This pinion drives a servo's output wheel and is the most heavily loaded small gear in the train. It turns freely on a fixed hardened pin, 2.008 mm in diameter. Heights in mm are from the top of the gear below it on the same pin.

- Output wheel: 34 teeth, module 0.5, shift -0.4, 20°, hardened, axis 11 away, teeth from 0.2 to 4.2. Ratio 3.4 : 1.
- It is driven by a hardened steel wheel 15.1 across and 2 thick, lying from 4.4 to 6.4, with a 5.3 bore.
- A fixed bush face closes the space at 6.6.

At stall it passes 1.0 N m, and the two meshes together push it against the pin with 550 N. Grease for life; 200,000 a year.

The ratio gives 10 teeth. Stall puts 1.0 / 0.0025 = 400 N on 4 mm of face, which calls for hard flanks over a tough core: 16MnCr5, hobbed and case-hardened.

A shift of +0.4 all but removes the undercut of 10 teeth and thickens their roots. It balances the wheel's -0.4, so the axes stay at 11 mm. The root circle is 4.15 mm, leaving 1.06 mm round the bore.

The pinion is made apart from its wheel because a hob can't run out against a larger disc. Over the top 2 mm the teeth are turned down to 5.33 mm. The ten lands left press into the 5.3 mm bore, and the full teeth below form a shoulder.

The bore is 2.03 mm, with 0.022 mm of play on the pin. It runs the whole 6.35 mm length, so the pin pressure is 550 / (2 × 6.35) = 43 MPa.

The model, in CadQuery:

```python
"""Third pinion, drawn upside down: z = 0 is its top end, 6.4 above the gear below it on the pin, and z runs down.

Names that end in _Z are heights above the servo's floor, where the top of that gear is at 29.6.
"""

import math
import cadquery as cq

EDGE_BREAK = 0.15
END_FLOAT = 0.05
RUNNING_GAP = 0.02
SET_BACK = 0.2
PRESSURE_ANGLE, BACKLASH = 20, 0.015  # off each gear's teeth
TOPPING = 0.04  # off the tip circle of a shifted pinion, so that its teeth keep a land
PINION_3 = (0.5, 10, 0.4)
CENTRE_BORE = 2.03
BUSH_Z = 36.2
GEAR_1_Z = 26.7
PINION_1_H = 2.9
WHEEL_3_H = 2
WHEEL_3_BORE = 5.3
STUB_3_D = WHEEL_3_BORE + 0.03
TRAIN_TOP_Z = BUSH_Z - SET_BACK
PINION_3_H = TRAIN_TOP_Z - (GEAR_1_Z + PINION_1_H + END_FLOAT)


def tip_d(gear):
    module, teeth, shift = gear
    return module * (teeth + 2 + 2 * shift) - TOPPING * (shift > 0)


def teeth_outline(gear, outside=None):
    """An involute gear with one tooth on +x."""
    module, teeth, shift = gear
    pressure = math.radians(PRESSURE_ANGLE)
    base, tip = module * teeth / 2 * math.cos(pressure), (outside or tip_d(gear)) / 2
    root = module * (teeth / 2 - 1.25 + shift)
    thickness = module * (math.pi / 2 + 2 * shift * math.tan(pressure)) - BACKLASH

    def polar(radius, angle):
        return (radius * math.cos(angle), radius * math.sin(angle))

    def flank(radius, side, tooth):
        roll = math.acos(min(base / radius, 1))
        half = thickness / (module * teeth) + math.tan(pressure) - pressure - math.tan(roll) + roll
        return polar(radius, 2 * math.pi * tooth / teeth + side * half)

    blend = root + 0.35 * module  # where the hob's round tip leaves the flank
    foot = max(base, blend)
    radii = [foot + (tip - foot) * share for share in (0, 0.15, 0.4, 0.7, 1)]
    outline = cq.Workplane("XY").moveTo(*flank(blend, -1, 0))
    for k in range(teeth):
        if blend < base:
            outline = outline.lineTo(*flank(base, -1, k))
        outline = (
            outline.spline([flank(r, -1, k) for r in radii[1:]], includeCurrent=True)
            .threePointArc(polar(tip, 2 * math.pi * k / teeth), flank(tip, 1, k))
            .spline([flank(r, 1, k) for r in radii[-2::-1]], includeCurrent=True)
        )
        if blend < base:
            outline = outline.lineTo(*flank(blend, 1, k))
        outline = outline.threePointArc(polar(root, 2 * math.pi * (k + 0.5) / teeth), flank(blend, -1, k + 1))
    return outline.close()


def turned(profile):
    """A solid of revolution about z from (diameter, height) corners."""
    return (
        cq.Workplane("XZ")
        .polyline([(d / 2, z) for d, z in profile])
        .close()
        .revolve(360, (0, 0, 0), (0, 1, 0))
    )


def pinion_profile(gear, height, stub, stub_h):
    """The teeth are turned down at one end to a stub, whose lands are pressed into the wheel."""
    tip, c = tip_d(gear), EDGE_BREAK
    return [(stub - 2 * c, 0), (stub, c), (stub, stub_h), (tip, stub_h), (tip, height - c), (tip - 2 * c, height)]


gear = PINION_3
height = PINION_3_H
stub = STUB_3_D
stub_h = WHEEL_3_H
bore = CENTRE_BORE

body = turned([(bore, 0), *pinion_profile(gear, height, stub, stub_h), (bore, height)])
body = body.intersect(teeth_outline(gear, outside=tip_d(gear) + RUNNING_GAP).extrude(height))

result = body
```
